- A finger presses this to switch a palm-sized drone on or off, held for two seconds.
- Datum: the tactile switch's axis, at the top of its plunger; heights upward, mm.
- Switch: trips after 0.15 of travel at about 1.5 N. It must carry no load at rest.
- Guide ring above: bore 6.0, from 1.9 to 4.3 high. The button should end about level with the ring and not come out through it.
- Support: a canopy pin 1.6 thick, 14 toward the nose, reaching down to 0.3 high from a shoulder at 1.9.
- The whole press should take about 3 N, and the button must return by itself.
- Indoor use; 50,000 a year.

A loose cap would need its own return spring, so cap and spring are one ABS moulding: a tab 14 mm long, 4 mm wide and 1.3 mm thick, fixed on the canopy's pin by ultrasonic welding. A plain 1.7 mm hole, 0.1 mm wider than the pin, would give that weld nothing to melt. So the hole narrows to 1.3 mm over its lower 1 mm, 0.3 mm less than the pin, which melts its way in; the top 0.3 mm is 1.7 mm wide to find the pin.

With 12 mm free, the tab's stiffness is 3 x 2,300 x 0.73 / 12³ = 2.9 N/mm. The stroke is 0.35 mm of free travel plus the switch's 0.15 mm, so the tab takes 1.5 N and the switch the other 1.5 N. Stress at the root is 1.5 x 12 / 1.13 = 16 MPa, which ABS stands many times.

The cap is 5.6 mm across, 0.2 mm clear of the ring all round. The tab's tip turns by 1.5 x 0.5 / 12 = 0.063 rad, which moves the cap's top sideways by about 0.18 mm, so it just does not rub. A 7 mm flange under the ring keeps the button in.

The cap is hollow below, leaving a 1 mm skin without a thick lump to sink. A 1.6 mm pin in its middle presses the switch.

The part in CadQuery (millimetres):

```python
"""Button. The origin lies on the switch's axis, 40.3 below the top of its plunger; the nose is toward -y."""

import math
import cadquery as cq

DRAFT = math.tan(math.radians(0.7))
PLAY = 0.1
FRAME_Z = 36.7
BUTTON_Z = 44.6
BUTTON_D = 5.6
TAB_LENGTH, TAB_WIDTH, TAB_Z, TAB_PIN_D, TAB_ROOT_D = 14, 4, (40.9, 42.2), 1.6, 4.6  # with the switch it takes about 3 N
TAB_WELD_D, TAB_WELD_H = 1.3, 1  # the narrow lower part of the tab's hole, where the canopy's pin melts its way in
SWITCH_H = 1.6
SWITCH_GAP = 0.35
GROMMET_LIP = 1  # M2 flight-controller grommet
BOARD_Z = FRAME_Z + GROMMET_LIP
FLIGHT_T = 1


def turn(profile):
    """A profile (r, z) revolved about the z axis."""
    return cq.Workplane("XZ").polyline(profile).close().revolve(360, (0, 0), (0, 1))


def make_button():
    r, (z0, z1), tip = BUTTON_D / 2, TAB_Z, BOARD_Z + FLIGHT_T + SWITCH_H + SWITCH_GAP
    roof = BUTTON_Z - 1.1

    cap = turn([
        (0, z0), (r + 0.7, z0), (r + 0.7, z1), (r, z1),
        (r - 0.03, BUTTON_Z - 0.4), (r - 0.4, BUTTON_Z - 0.1), (0, BUTTON_Z - 0.1),
    ])

    # spring tab
    tab = (
        cq.Workplane("XY", origin=(0, 0, z0))
        .center(0, -TAB_LENGTH / 2)
        .rect(TAB_WIDTH, TAB_LENGTH)
        .extrude(z1 - z0)
    )
    root = cq.Workplane("XY", origin=(0, -TAB_LENGTH, z0)).circle(TAB_ROOT_D / 2).extrude(z1 - z0)

    bore_r = (BUTTON_D - 1.8) / 2
    bore = turn([(0, z0), (bore_r, z0), (bore_r - DRAFT * (roof - z0), roof), (0, roof)])

    lead = 0.2
    tip_r = 0.8 - DRAFT * (roof - tip)
    plunger = turn([
        (0, roof), (0.8, roof), (tip_r + DRAFT * lead, tip + lead), (tip_r - lead, tip), (0, tip),
    ])

    return (
        cap.union(tab)
        .union(root)
        .cut(bore)
        .union(plunger)
        .copyWorkplane(cq.Workplane("XY", origin=(0, 0, z1)))
        .pushPoints([(0, -TAB_LENGTH)])
        .cboreHole(TAB_WELD_D, TAB_PIN_D + PLAY, z1 - z0 - TAB_WELD_H)  # finds the pin
    )


result = make_button()
```
